The wrist of a drilling boom swings about one upright pin; please design it. Datum: top face of the upper lug, on the pin's axis.

The upper lug is 50.8 mm thick and the lower one 38.1 mm, both bored 60 mm, with 199.2 mm between them. In that gap turns a greased barrel with a bronze bush of 60 mm bore and 45 mm length at each end. The pin must stay still in the lugs, so that only the bushes wear. For this, a fixed block stands on the upper lug, its flat face 31.3 mm from the axis. There is free room above the upper lug and below the lower one.

Each bush passes up to 165 kN to the pin, sideways. The pin has to come out for service. 60 a year, wet and gritty surroundings.

Bending sets the steel. From the middle of the upper bush to the middle of its lug is about 52.5 mm, so 165 kN makes 8.7 kNm. On a 59.9 mm shank, with 21,100 mm³, that is some 410 MPa. Plain structural steel would yield, so I turn the pin from 42CrMo4, hardened and then ground where the bushes run.

The shank leaves 0.1 mm of play in the bores. It is 288.7 mm long, 0.6 more than lugs and gap together, so an end washer on an M12 bolt holds the pin without clamping the lugs. The hole for that bolt is 25 mm deep.

A head of 76 mm rests on the upper lug. One side is cut flat at 31 mm from the axis; with 0.3 mm to the block, the pin can't turn. A small relief under the head gives the grinding wheel its run-out. There is no grease hole, because the barrel is greased.

The part in build123d (millimetres):

```python
"""Wrist swing pin."""

import math
from collections import namedtuple
from build123d import *

T2 = 1.9
T19 = 19.05
T25 = 25.4
T32 = 31.75
T38 = 38.1
T51 = 50.8
T76 = 76.2
PIN_PLAY = 0.1
END_PLAY = 0.6
PIN_HEAD = 10
THRUST = 4
PIN_FLAT = 1
PIN_THREAD, GREASE_DEPTH, RELIEF = 25, 55, 1.5  # depth of the M12 hole, farthest place of the cross hole, radius under the head
SHIM = T2  # thickness of each shim in the hinge pin's gap
FRAME = 425
INSIDE = FRAME - T25
HINGE_X = 1450
HINGE_Z = (470, 965)
REAR_WALL = 1750
HINGE_GAP = T51 + 2 * (THRUST + SHIM) + END_PLAY
STEER_X, STEER_Z, STEER_REACH = 800, 770, 145
STEER_Y = INSIDE - STEER_REACH
SWING_LUG = T76
RAM_LUG = T38
SWING_X, BOOM_Z, LINK, WRIST_SCALE = -320, 1830, 160, 0.75
TRIPOD_DROP, TRIPOD_HALF, TRIPOD_ARM, EYE_DROP, EYE_HALF = 300, 240, 1280, 160, 180
LIFT_X = SWING_X - LINK
Link = namedtuple("Link", "pin barrel length cheek offset nose")
FOOT_LINK, RAM_LINK = Link(70, 140, 190, T25, LINK, 70), Link(60, 100, 170, T25, LINK, 56)
WRIST_LINK, EYE_LINK = Link(60, 110, 151.4, T25, LINK * WRIST_SCALE, 68), Link(50, 80, 140, T19, LINK, 50)
WRIST_BARREL = 92, 190  # the wrist link's upright barrel, which passes through its cheeks
OUTER_BOOM = (208, 188, 14)
INNER_BOOM = (160, 140, 16)
LIFT_EYE = Vector(LIFT_X - TRIPOD_ARM, EYE_HALF, BOOM_Z - EYE_DROP)
LIFT_BALL = 2 * (EYE_HALF - OUTER_BOOM[0] / 2 - T25)
TILT_X = -3230
WRIST_Z = 1990
WRIST_X = TILT_X - WRIST_LINK.offset
WRIST_TOP = WRIST_Z + TRIPOD_DROP * WRIST_SCALE
WRIST_HALF, WRIST_PLAY = 150, 1.2  # the end play takes the scatter of three tiers of welded lugs
WRIST_FORK, EYE_FORK = WRIST_BARREL[1] + 2 * THRUST + WRIST_PLAY, EYE_LINK.length + 2 * THRUST + WRIST_PLAY
LOW_LUG = T38
MIDDLE_LUG = T51
TOP_LUG = T32
EYE_RISE = 140
WRIST_EYE = Vector(TILT_X + TRIPOD_ARM * WRIST_SCALE, EYE_HALF * WRIST_SCALE, WRIST_Z + EYE_RISE)
WRIST_BALL = 2 * (WRIST_EYE.Y - INNER_BOOM[0] / 2 - T25)
DUMP_X = -4165
DUMP_Z = 2305
DUMP_LEVER = (-180, 125)
DUMP_LUG = -5090
End = namedtuple("End", "eye width pin neck ball", defaults=[0])
Ram = namedtuple("Ram", "bore rod tube stroke closed base tip ports bare", defaults=[True, 3])  # bare: the length of rod that stays out when it is closed
LIFT_RAM = Ram(125, 70, 145, 600, 1020, End(90, RAM_LINK.barrel - END_PLAY, 50, 75), End(136, 50, 60, 95, 96), bare=120)  # closed, its barrel and hose stay behind the boom's fork
FORK = 45 + 2 * END_PLAY
FRONT, REAR, LEFT, RIGHT, DOWN, UP = (-1, 0, 0), (1, 0, 0), (0, -1, 0), (0, 1, 0), (0, 0, -1), (0, 0, 1)
CUT = Mode.SUBTRACT


def rectangle(u0, u1, v0, v1, radius=0):
    return [(u0, v0, radius), (u1, v0, radius), (u1, v1, radius), (u0, v1, radius)]


def outline(corners, drilled=(), windows=(), on=Plane.XY):
    """A sketch: corners (u, v) or (u, v, radius), holes (u, v, d), windows (u, v, width, height, radius)."""
    with BuildSketch(on) as sketch:
        Polygon(*[c[:2] for c in corners], align=None)
        for u, v, radius in [c for c in corners if len(c) == 3 and c[2]]:
            fillet(sketch.vertices().sort_by_distance((u, v, 0))[0], radius)
        for u, v, d in drilled:
            with Locations((u, v)):
                Circle(d / 2, mode=CUT)
        for u, v, width, height, radius in windows:
            with Locations((u, v)):
                RectangleRounded(width, height, radius, mode=CUT)
    return sketch.sketch


def block(x0, x1, y0, y1, z0, z1, radius=0, mode=Mode.ADD):
    """Feature: a block between limits, with its upright edges rounded."""
    extrude(outline(rectangle(x0, x1, y0, y1, radius), on=Plane.XY.offset(z0)), z1 - z0, mode=mode)


def drill(starts, way, depth, d):
    """Feature: holes from these points along a direction."""
    with Locations(*[Plane(origin=p, z_dir=way) for p in starts]):
        Cylinder(d / 2, depth, align=(Align.CENTER, Align.CENTER, Align.MIN), mode=CUT)


def facing(point, way, x_dir=None):
    """A place whose z axis points this way."""
    return Location(Plane(origin=point, z_dir=way, x_dir=x_dir or (RIGHT if abs(Vector(way).X) > 0.9 else REAR if abs(Vector(way).X) < 1e-9 else None)))


def aimed(start, end, pin):
    """A cylinder's place: x along its rod, y along its pins."""
    way = (Vector(end) - Vector(start)).normalized()
    return Location(Plane(origin=start, x_dir=way, z_dir=way.cross(Vector(pin))))


def spot(place, point=(0, 0, 0)):
    return tuple((place * Pos(*point)).position)


def heading(place, way):
    return tuple(Vector(spot(place, way)) - place.position)


def span(link):
    """The room that a link's barrel takes between two lugs."""
    return link.length + 2 * THRUST + END_PLAY


SIDES = (-1, 1)
FOOT = Pos(SWING_X, 0, BOOM_Z)
WRIST = Pos(TILT_X, 0, WRIST_Z) * Rot(90, 0, 0)
LIFT_EYES = [Vector(LIFT_EYE.X, s * LIFT_EYE.Y, LIFT_EYE.Z) for s in SIDES]
RAM_LINKS = [Pos(SWING_X, s * TRIPOD_HALF, BOOM_Z - TRIPOD_DROP) * Rot(0, 0, s * math.degrees(math.atan2(TRIPOD_HALF - EYE_HALF, LINK + TRIPOD_ARM))) for s in SIDES]
EYE_LINKS = [Pos(WRIST_X, s * WRIST_HALF, WRIST_TOP) * Rot(0, 0, 180 - s * math.degrees(math.atan2(WRIST_HALF - WRIST_EYE.Y, WRIST_EYE.X - WRIST_X))) for s in SIDES]
Stroke = namedtuple("Stroke", "barrel rod out")


def stroke(ram, base, tip, pin):
    """Where a cylinder's barrel and rod lie between two pins, and how far the rod is out."""
    place, out = aimed(base, tip, pin), (Vector(tip) - Vector(base)).length - ram.closed
    return Stroke(place, place * Pos(out, 0, 0), out)


LIFT = [stroke(LIFT_RAM, spot(link, (-LINK, 0, 0)), eye, heading(link, LEFT)) for link, eye in zip(RAM_LINKS, LIFT_EYES)]
STEER_PINS = [(STEER_X, STEER_Y, STEER_Z), (REAR_WALL - STEER_REACH, STEER_Y, STEER_Z)]
DUMP_PINS = [(DUMP_LUG, 0, DUMP_Z), (DUMP_X + DUMP_LEVER[0], DUMP_LEVER[1], DUMP_Z)]
Pivot = namedtuple("Pivot", "d grip heads forks")


def pivot(d, grip, middles, locks=()):
    """Pins through a fork of this width: each is given by its middle and the side of its head, and if it is locked, by the way that its flat faces and the piece that carries its stop."""
    middles = list(middles)
    turns = [Vector(toward).cross(Vector(way)) for (_, way), (toward, _) in zip(middles, locks)] or [None] * len(middles)
    return Pivot(d, grip, [facing(point, way, turn) * Pos(0, 0, grip / 2) for (point, way), turn in zip(middles, turns)], [fork for _, fork in locks])


PIVOTS = {
    "Hinge pin": pivot(70, HINGE_GAP + 2 * T25, zip([(HINGE_X, 0, z) for z in HINGE_Z], (DOWN, UP)), [(REAR, f"Fork boss-{k}") for k in (1, 4)]),
    "Steering pin": pivot(40, FORK + 2 * T19, zip(STEER_PINS, (UP, DOWN)), [(FRONT, "Steering boss-2"), (REAR, "Steering lug-1")]),
    "Swing pin": pivot(70, span(FOOT_LINK) + 2 * SWING_LUG, [(spot(FOOT), UP)], [(REAR, "Swing lug-2")]),
    "Lift pin": pivot(70, FOOT_LINK.barrel + 2 * T25, [((LIFT_X, 0, BOOM_Z), LEFT)], [(REAR, "Foot link cheek-1")]),
    "Cylinder link pin": pivot(RAM_LINK.pin, span(RAM_LINK) + 2 * RAM_LUG, [(spot(link), UP) for link in RAM_LINKS], [(REAR, f"Cylinder lug-{k}") for k in (2, 4)]),
    "Cylinder base pin": pivot(50, RAM_LINK.barrel + 2 * RAM_LINK.cheek, [(spot(ram.barrel), heading(link, (0, s, 0))) for ram, link, s in zip(LIFT, RAM_LINKS, SIDES)],
                               [(heading(link, REAR), f"Cylinder link cheek-{k}") for link, k in zip(RAM_LINKS, (1, 4))]),
    "Lift eye pin": pivot(60, LIFT_BALL + 2 * T25, [(eye, (0, s, 0)) for eye, s in zip(LIFT_EYES, SIDES)], [(FRONT, f"Lift outer lug-{k}") for k in (1, 2)]),
    "Tilt pin": pivot(60, INNER_BOOM[0] + 2 * T25, [(spot(WRIST), LEFT)], [(REAR, "Tilt boss-1")]),
    "Wrist swing pin": pivot(60, LOW_LUG + WRIST_FORK + MIDDLE_LUG, [((WRIST_X, 0, WRIST_Z + (MIDDLE_LUG - LOW_LUG) / 2), UP)], [(FRONT, "Wrist middle lug-1")]),
    "Wrist link pin": pivot(EYE_LINK.pin, MIDDLE_LUG + EYE_FORK + TOP_LUG, [(spot(link, (0, 0, (TOP_LUG - MIDDLE_LUG) / 2)), UP) for link in EYE_LINKS], [(FRONT, "Wrist link lug-1")] * 2),
    "Wrist rod pin": pivot(40, EYE_LINK.barrel + 2 * EYE_LINK.cheek, [(spot(link, (-EYE_LINK.offset, 0, 0)), heading(link, (0, -s, 0))) for link, s in zip(EYE_LINKS, SIDES)],
                           [(heading(link, REAR), f"Eye link cheek-{k}") for link, k in zip(EYE_LINKS, (2, 3))]),
    "Wrist eye pin": pivot(50, 2 * WRIST_EYE.Y + WRIST_BALL, [((WRIST_EYE.X, 0, WRIST_EYE.Z), LEFT)]),  # its head lies on a ball, which does the turning
    "Dump pin": pivot(40, FORK + 2 * T19, [(p, DOWN) for p in DUMP_PINS], [(FRONT, "Dump lug-1"), (REAR, "Dump lever-1")]),
}
GREASED_PINS = ("Hinge pin", "Steering pin", "Cylinder base pin", "Wrist rod pin", "Dump pin")  # the others run in greased barrels, or lie in sealed ball eyes


def grease_way(name):
    return -min(GREASE_DEPTH, round(PIVOTS[name].grip / 2))


name = "Wrist swing pin"

d, grip, _, locked = PIVOTS[name]
r, end = (d - PIN_PLAY) / 2, -grip - END_PLAY
with BuildPart() as part:
    corners = [(0, end), (r - 2, end), (r, end + 2), (r, 0), (d / 2 + 8, 0), (d / 2 + 8, PIN_HEAD - 1), (d / 2 + 7, PIN_HEAD), (0, PIN_HEAD)]
    revolve(outline(corners, [(r, -RELIEF, 2 * RELIEF)], on=Plane.XZ), Axis.Z)
    if locked:
        block(-d, d, d / 2 + PIN_FLAT, d, 0, PIN_HEAD, mode=CUT)
    drill([(0, 0, end)], UP, PIN_THREAD, 12)  # M12 for the end washer
    if name in GREASED_PINS:  # M10 x 1 for the nipple, and the grease way
        drill([(0, 0, PIN_HEAD)], DOWN, 8, 10)
        drill([(0, 0, PIN_HEAD)], DOWN, PIN_HEAD - grease_way(name) + 3, 9)
        drill([(r, 0, grease_way(name))], FRONT, r, 5)

result = part.part
```
